In a film stretching unit, a gearmotor drives the first of two rollers through spur gears. This is the gear on the motor's shaft.

- Shaft: 20 mm, with a 6 x 6 x 28 mm key set 3.5 mm deep, and a shoulder of 25 mm diameter as datum. The shaft ends 29.5 mm above the shoulder. A screw with a 30 mm washer clamps the gear from above.
- Mating gear: module 2, 20 degrees, 68 teeth, 15 mm wide, centre distance 120 mm. Its teeth lie 15 to 30 mm above the shoulder.
- Four screw heads on an 80 mm circle stand 2 mm above the shoulder.
- Torque 16 Nm at 138 rpm, 26 Nm peak. Greased, under a cover.
- 40 a year.

Centre distance and mate settle the teeth: 120 mm at module 2 needs 120 teeth in all, so this gear has 52, on a pitch diameter of 104 mm.

At peak the tooth force is 26 Nm / 52 mm = 500 N. Over a 15 mm face that is about 40 MPa at the tooth root, so plain C45 is enough without hardening. The blank is turned, the keyway broached and the teeth hobbed with a standard cutter, which suits small batches. The finished gear is blackened and runs in grease.

A hub 40 mm across and 15 mm long lifts the teeth to the mate's level and well clear of the screw heads. Its 10 mm wall keeps about 7 mm of steel beyond the keyway. The gear is 30 mm long in all, half a millimetre more than the shaft, so the end screw clamps the gear and not the shaft's end.

The model, in FreeCAD:

```python
"""Motor gear."""

import FreeCAD as App
import Part
from FreeCAD import Vector
from math import acos, cos, degrees, radians, sin, tan


def polar(radius, angle, z=0):
    return Vector(radius * cos(radians(angle)), radius * sin(radians(angle)), z)


MODULE = 2
GEAR_FACE = 15
GEAR_HUB_WALL = 10
GEAR_L = 30
BACKLASH = 0.2
MOTOR_TEETH = 52
KEYWAY_PLAY = 0.02  # in the model only; broach the keyway to 6 JS9, 5.985 to 6.015
FILM_SHAFT = 20
FILM_KEY = (6, 6, 28, 3.5)


def keyway_reach(key, shaft_d):
    return shaft_d / 2 - key[3] + key[1] + 0.3


def spline(points):
    curve = Part.BSplineCurve()
    curve.interpolate(points)
    return curve.toShape()


def gear_outline(teeth, z):
    """Involute teeth of 20 degrees, one of them on +x."""
    pitch = MODULE * teeth / 2
    base, tip, root = pitch * cos(radians(20)), pitch + MODULE, pitch - 1.25 * MODULE
    roll = lambda r: degrees(tan(acos(base / r)) - acos(base / r))
    half = lambda r: 90 / teeth - degrees(BACKLASH / 2 / pitch) + roll(pitch) - roll(r)
    radii = [root + (tip - root) * k / 4 for k in range(5)]
    edges = []
    for k in range(teeth):
        middle, gap = 360 * k / teeth, 360 * (k + 0.5) / teeth
        edges.append(spline([polar(r, middle - half(r), z) for r in radii]))
        edges.append(Part.Arc(polar(tip, middle - half(tip), z), polar(tip, middle, z), polar(tip, middle + half(tip), z)).toShape())
        edges.append(spline([polar(r, middle + half(r), z) for r in reversed(radii)]))
        edges.append(Part.Arc(polar(root, middle + half(root), z), polar(root, gap, z), polar(root, middle + 360 / teeth - half(root), z)).toShape())
    return Part.Face(Part.Wire(edges))


teeth = MOTOR_TEETH
bore = FILM_SHAFT
key = FILM_KEY
key_width = key[0] + KEYWAY_PLAY

hub = Part.makeCylinder(bore / 2 + GEAR_HUB_WALL, GEAR_L - GEAR_FACE)
gear = gear_outline(teeth, GEAR_L - GEAR_FACE).extrude(Vector(0, 0, GEAR_FACE))
part = hub.fuse(gear).removeSplitter()
part = part.cut(Part.makeCylinder(bore / 2, GEAR_L))
part = part.cut(Part.makeBox(keyway_reach(key, bore), key_width, GEAR_L, Vector(0, -key_width / 2, 0)))

result = part.removeSplitter()
Part.show(result)
```
